We need the short signal contact for the charging plugs. It carries 12 mA and must mate last, so its tip lies 12 mm behind the plug's face; all positions count from that face.

The socket takes a 3 mm pin. The nose has a 10 mm bore down to 29 mm, then a 4.1 mm hole from there to 36 mm, where the pin must seal against spray with an O-ring of 2.5 mm bore and 1 mm cord. A retainer tube with a 3.6 mm bore pushes forwards from 38 mm and must trap the pin both ways. At the rear, ending at 48 mm, it takes either a crimped 0.5 mm² core or a soldered 0.6 mm resistor lead. 60,000 a year.

Twelve milliamps don't need copper. Free-cutting brass turns cleanly from bar, and silver plating keeps the contact resistance low.

The pin is 36 mm long. Its 3 mm front has a 2 mm lead-in and steps up to a 4 mm shank just behind the bore's floor. That gives depth for a groove 1.5 mm wide and 2.5 mm in diameter. In the 4.1 mm hole the 1 mm cord has 0.8 mm of room, a squeeze of 20%. A collar 5.8 mm across and 2 mm thick is trapped between nose and tube.

The barrel is 2.2 mm outside and drilled 1.2 mm, 8 mm deep, with a 0.5 mm wall to crimp. Free-cutting brass straight from hard bar tends to crack in a crimp, so the barrel end must be annealed soft after turning and before plating. A small funnel guides the strands in, and a 1 mm side hole shows that they have reached the bottom.

The model, in OpenSCAD:

```openscad
// Pilot pin. CP at both ends, and CC at the car.

$fn = 96;
eps = 0.01;

BORE_DEPTH = 29;
SIGNAL_PIN = [3, 4, 5.8, 2.2, 1.2];  // diameters: pin, shank, collar, barrel, hole
SHORT_TIP = 12;
POINT_L = 2;
GROOVE_X = 32;
GROOVE_W = 1.5;
GROOVE_DEPTH = 0.75;
COLLAR_X = 36;
COLLAR_T = 2;
BARREL_END = 48;
CRIMP_DEPTH = 8;
FUNNEL = 0.25;  // lead-in of the barrel
SIGHT_X = 41;   // inspection hole of the barrel
SIGHT_D = 1;

pin = SIGNAL_PIN[0] / 2;
shank = SIGNAL_PIN[1] / 2;
collar = SIGNAL_PIN[2] / 2;
barrel = SIGNAL_PIN[3] / 2;
hole = SIGNAL_PIN[4] / 2;

// Half section of the pin, with its groove.
module half_section() {
    difference() {
        polygon([
            [0, SHORT_TIP],
            [pin / 2, SHORT_TIP],
            [pin, SHORT_TIP + POINT_L],
            [pin, BORE_DEPTH],
            [shank, BORE_DEPTH + 1],
            [shank, COLLAR_X],
            [collar, COLLAR_X],
            [collar, COLLAR_X + COLLAR_T],
            [barrel, COLLAR_X + COLLAR_T],
            [barrel, BARREL_END],
            [hole + FUNNEL, BARREL_END],
            [hole, BARREL_END - FUNNEL],
            [hole, BARREL_END - CRIMP_DEPTH],
            [0, BARREL_END - CRIMP_DEPTH - 0.6 * hole]
        ]);
        translate([shank, GROOVE_X])
            square([2 * GROOVE_DEPTH, GROOVE_W], center = true);
    }
}

difference() {
    rotate_extrude()
        half_section();

    // inspection hole, through the -y wall only
    translate([0, 0, SIGHT_X])
        rotate([90, 0, 0])
            cylinder(d = SIGHT_D, h = barrel + eps);
}
```
